Covers a robot vacuum's right wheel arm; 100,000 a year. Millimetres: x outward from the centre line, y ahead of the wheel axle, z from the floor.
- Chassis: bay walls end at z 30. Openings x 88 to 111.6, y -17 to 71.3, and x 108 to 127.3, y -32 to 36. Posts for 2.9 screws at (80.8, 26), (98, -24.2), (106, 78.5).
- Arm: pivots at y 55.3, z 30 on journals 27.8 across (x 86 to 88) and 8 across (x 111.6 to 113.6); the chassis holds their lower halves. Its body reaches z 44.3. It must stop level and 24° down. An upright fin, 3 thick, x 88.6 to 107, stands over the pivot to z 53.5.
- Wheel: 60 across, x 110 to 126.
- Spring: hooks on at (97, -12, 55), pulls 15.5 N forward.
- Microswitch, two 2 mm holes 6.5 apart, at (92.8, 38.2), worked by the fin.
- Tyre load: 75 N upward.
- Ceiling: z 67.

One moulded cover can close the bearings, stop the arm, anchor the spring and carry the switch. PC-ABS takes the knocks; walls are 2 mm.

The roof lies at z 48 over the arm and rises as a round hood over the wheel, 3 mm clear of the tyre and 2 mm under the ceiling. Two half-round notches close on the journals. They run straight through the walls and are open below, so plugs of the mould form them without slides.

The fin passes through a window in the roof, y 45.6 to 56.8, whose ends are the two stops. In a hard landing the spring takes 7 N of the 75, and the stop sees 68 x 55.3 / 17 = 220 N. Over 18.4 x 2 mm that is 6 MPa.

The spring's post stands on a thicker boss up to z 51.8, which leaves the hook a lever of 3.2 mm. Its root sees about 6.5 MPa, low enough for a pull that never stops. Two pegs take the microswitch, and three ears take the screws.

The part in FreeCAD (millimetres):

```python
"""Right wheel housing."""

import FreeCAD as App
import Part
from FreeCAD import Vector
from math import cos, radians, sqrt, tan

SIDES = (1, -1)  # right, left
DRAFT, FINE_DRAFT, SHUT = 1, 0.6, 3  # the last only on the cutters of the journals' notches, whose leaning sides lie outside the walls
COVE = 1
LEDGE = 2.4
THIN = 2
PILOT = 1.75
BIG_CLEAR = 3.2
BIG_BOSS = 6.4
DECK_Z = 70
PINION, WHEEL = (0.5, 12, 0.3), (0.5, 42, -0.3)
LAST_PINION, LAST_WHEEL = (0.8, 15, 0.2), (0.8, 22, -0.2)
STAGE = PINION[0] * (PINION[1] + WHEEL[1]) / 2
ARM = 3 * STAGE + LAST_PINION[0] * (LAST_PINION[1] + LAST_WHEEL[1]) / 2
ARM_DEEP = 18.4
TYRE_D = 60
AXLE_Z = TYRE_D / 2
ARM_X = 88.6
DROP = 24
COLLAR_D = 27.8
STUB_D = 8
ARM_BAY, WHEEL_BAY = (88, 111.6, -17, 71.3), (108, 127.3, -32, 36)
ROOF_Z, HOOD_R, BAY_R = 48, 35, 1.5
HOUSING_SCREWS = [(80.8, 26, 0), (98, -24.2, 90), (106, 78.5, -90)]  # x, y, way to the wall
FIN_T = 3
EYE_HIGH = 25
ANCHOR, ANCHOR_D, LIFT_SWITCH = (97, -12), 4.4, (92.8, 38.2)
SWITCH_PITCH = 6.5
SWITCH_PEG = 2.08


def lean(height, draft=DRAFT):
    """How far a drafted wall leans over this height."""
    return height * tan(radians(draft))


def bay(grow, z):
    """The outline of the opening for the right arm and its wheel."""
    ax0, ax1, ay0, ay1 = ARM_BAY[0] - grow, ARM_BAY[1] + grow, ARM_BAY[2] - grow, ARM_BAY[3] + grow
    wx0, wx1, wy0, wy1 = WHEEL_BAY[0] - grow, WHEEL_BAY[1] + grow, WHEEL_BAY[2] - grow, WHEEL_BAY[3] + grow
    r, neck = BAY_R + grow, COVE + THIN - grow
    corners = [(wx0, wy0, r), (wx1, wy0, r), (wx1, wy1, r), (ax1, wy1, neck),
               (ax1, ay1, r), (ax0, ay1, r), (ax0, ay0, r), (wx0, ay0, neck)]
    points = [Vector(x, y, z) for x, y, _ in corners]
    arcs = []
    for i, p in enumerate(points):
        radius = corners[i][2]
        u = (points[i - 1] - p).normalize()
        v = (points[(i + 1) % len(points)] - p).normalize()
        arcs.append((p + u * radius, p + (u + v) * (radius * (1 - 1 / sqrt(2))), p + v * radius))
    edges = []
    for i, arc in enumerate(arcs):
        edges.append(Part.Arc(*arc).toShape())
        edges.append(Part.makeLine(arc[2], arcs[(i + 1) % len(arcs)][0]))
    return Part.Wire(edges)


def drawn_bay(grow, z0, z1):
    """The bay, laid at z0 and drawn to z1; it narrows on the way by the draft."""
    return Part.makeLoft([bay(grow, z0), bay(grow - lean(z1 - z0), z1)], True, True)


def cupped(grow, z0, z1, r=COVE):
    """The bay drawn, and rounded at its far end."""
    solid = drawn_bay(grow, z0, z1)
    return solid.makeFillet(r, [e for e in solid.Edges if e.BoundBox.ZMin > z1 - 1])


def arch(d, y, x0, x1, draft):
    """Half a disc above the axle's height, from x0 to x1 at its foot, with leaning ends."""
    r = d / 2
    a, b = Vector(x0 - 1, y - r, AXLE_Z), Vector(x0 - 1, y + r, AXLE_Z)
    outline = Part.Wire([Part.Arc(a, Vector(x0 - 1, y, AXLE_Z + r), b).toShape(), Part.makeLine(b, a)])
    half = Part.Face(outline).extrude(Vector(x1 - x0 + 2, 0, 0))
    high = r + 1
    back, top, dx = y - r - 1, AXLE_Z + high, lean(high, draft)
    ends = Part.makePolygon([Vector(x0, back, AXLE_Z), Vector(x1, back, AXLE_Z),
                             Vector(x1 - dx, back, top), Vector(x0 + dx, back, top),
                             Vector(x0, back, AXLE_Z)])
    return half.common(Part.Face(ends).extrude(Vector(0, d + 2, 0)))


def trunnion_seats():
    """Half of each arm bearing lies in the chassis, half in the housing."""
    seats = []
    for d, x in ((COLLAR_D + 0.3, ARM_BAY[0] - THIN), (STUB_D + 0.25, ARM_BAY[1])):
        grow = 0.5 + lean(d / 2 + 1, SHUT)
        seats.append(arch(d, ARM, x - grow, x + THIN + grow, SHUT))
    return seats


def wheel_hood(grow=0):
    hood = arch(2 * (HOOD_R - THIN + grow), 0, WHEEL_BAY[0] - grow, WHEEL_BAY[1] + grow, DRAFT)
    rims = [e for e in hood.Edges if e.CenterOfMass.z > AXLE_Z + 1]
    return hood.makeFillet(COVE + grow, rims).common(drawn_bay(grow, AXLE_Z, DECK_Z))


def fin_window():
    """Its ends stop the arm."""
    back = ARM - (ROOF_Z - AXLE_Z) * tan(radians(DROP)) - FIN_T / 2 / cos(radians(DROP))
    return Part.makeBox(ARM_DEEP + 1, ARM + FIN_T / 2 - back, THIN + COVE,
                        Vector(ARM_X - 0.3, back, ROOF_Z - THIN - COVE))


def ear_outline(grow, z):
    r, end = 4 + grow, 6 + grow
    a, b = Vector(0, r, z), Vector(0, -r, z)
    c, d = Vector(end, -r, z), Vector(end, r, z)
    return Part.Wire([Part.Arc(a, Vector(-r, 0, z), b).toShape(),
                      Part.makeLine(b, c), Part.makeLine(c, d), Part.makeLine(d, a)])


housing = cupped(THIN, AXLE_Z, ROOF_Z)
housing = housing.fuse(wheel_hood(THIN)).removeSplitter()
for x, y, way in HOUSING_SCREWS:
    ear = Part.makeLoft([ear_outline(0, AXLE_Z), ear_outline(-lean(LEDGE), AXLE_Z + LEDGE)], True, True)
    ear.Placement = App.Placement(Vector(x, y, 0), App.Rotation(Vector(0, 0, 1), way))
    housing = housing.fuse(ear).removeSplitter()
for room in (cupped(0, AXLE_Z, ROOF_Z - THIN), wheel_hood(), *trunnion_seats(), fin_window()):
    housing = housing.cut(room).removeSplitter()

boss_high = EYE_HIGH - 3.2 + AXLE_Z - ROOF_Z
boss = Part.makeCone(BIG_BOSS / 2 + lean(boss_high), BIG_BOSS / 2, boss_high, Vector(*ANCHOR, ROOF_Z))
housing = housing.fuse(boss).removeSplitter()
post_high = AXLE_Z + EYE_HIGH + 1 - ROOF_Z
post = Part.makeCone(ANCHOR_D / 2, ANCHOR_D / 2 - lean(post_high, FINE_DRAFT), post_high,
                     Vector(*ANCHOR, ROOF_Z))  # the spring's hook lies round it, under the screw's flange
housing = housing.fuse(post).removeSplitter()
housing = housing.cut(Part.makeCylinder(PILOT / 2, post_high - 0.5, Vector(*ANCHOR, ROOF_Z + 0.5)))
for s in SIDES:
    peg = Part.makeCylinder(SWITCH_PEG / 2, 5, Vector(LIFT_SWITCH[0] + s * SWITCH_PITCH / 2, LIFT_SWITCH[1], ROOF_Z))
    housing = housing.fuse(peg)
for x, y, way in HOUSING_SCREWS:
    housing = housing.cut(Part.makeCylinder(BIG_CLEAR / 2, LEDGE, Vector(x, y, AXLE_Z)))

result = housing.removeSplitter()
Part.show(result)
```
